- Carries the rubber tyre of a floor scrubber's drive wheel. Two a machine, 4,000 a year.
- Datum: the wheel's middle plane and axis.
- Tyre: 203 mm outside, 170 mm inside, 40 mm wide, cured directly onto this part.
- Hub: a 76 mm flange whose face lies 10 mm inboard of the middle plane, with a spigot 25.6 mm across and 6 mm long. Four M6 studs on a 28 mm radius stand 14 mm out of the flange.
- A snap-in cover closes the outer side. It has four hooks, 10 mm wide, with outer faces at 72 mm radius. Their barbs reach 72.6 mm and catch 10 mm inboard of the middle plane.
- Load: 1,300 N a wheel if the filled machine rests on the drive wheels alone, plus about 11 Nm of drive torque.
- Wet floors, detergent, sills.

Hub flange and cover barbs both meet this part 10 mm inboard of the middle, so one flat web does both jobs. It is 4 mm thick, and its inner face lies on that plane. Studs, nuts and cover hooks then sit in the hollow on the outer side.

The tyre's load acts about 8 mm outboard of the web and tries to dish it. Eight ribs, 10 mm high, stiffen it on the outer side. They are 2.8 mm thick at the root, less than the web, to limit sink marks.

I injection mould it in PA6 with 30% glass, stiff enough for the load and able to stand the heat of curing a tyre on it. The outer ring is 3 to 4 mm thick, with draft both ways from the web.

The centre hole is 26 mm, 0.2 mm clear all round the spigot. Four slots, 12 mm wide, end at 72.1 mm radius, so the barbs catch by 0.5 mm.

The model, in CadQuery:

```python
"""Rim."""

import cadquery as cq

WHEEL_W = 40
RIM_R = 85
STUD_R = 28
HOOK_R = 72

RIM_FACE = [(RIM_R - 0.2, -WHEEL_W / 2), (RIM_R, -8), (RIM_R - 0.5, WHEEL_W / 2)]

rim = (
    cq.Workplane("XZ")
    .polyline([*RIM_FACE, (RIM_R - 3.5, WHEEL_W / 2), (RIM_R - 4, -6), (13, -6), (13, -10), (RIM_R - 4, -10), (RIM_R - 3.7, -WHEEL_W / 2)])
    .close()
    .revolve(360, (0, 0, 0), (0, 1, 0))
)

ribs = (
    cq.Workplane("XY", origin=(0, 0, -6))
    .polarArray((38 + RIM_R - 2) / 2, 22.5, 360, 8)
    .rect(RIM_R - 2 - 38, 2.8)
    .extrude(10, taper=1)
)

hooks = (
    cq.Workplane("XY", origin=(0, 0, -11))
    .polarArray(HOOK_R - 2.95, 0, 360, 4)
    .rect(6.1, 12)
    .extrude(6)
)

result = (
    rim.union(ribs)
    .cut(hooks)
    .copyWorkplane(cq.Workplane("XY", origin=(0, 0, -6)))
    .polarArray(STUD_R, 0, 360, 4)
    .hole(6.6)
)
```
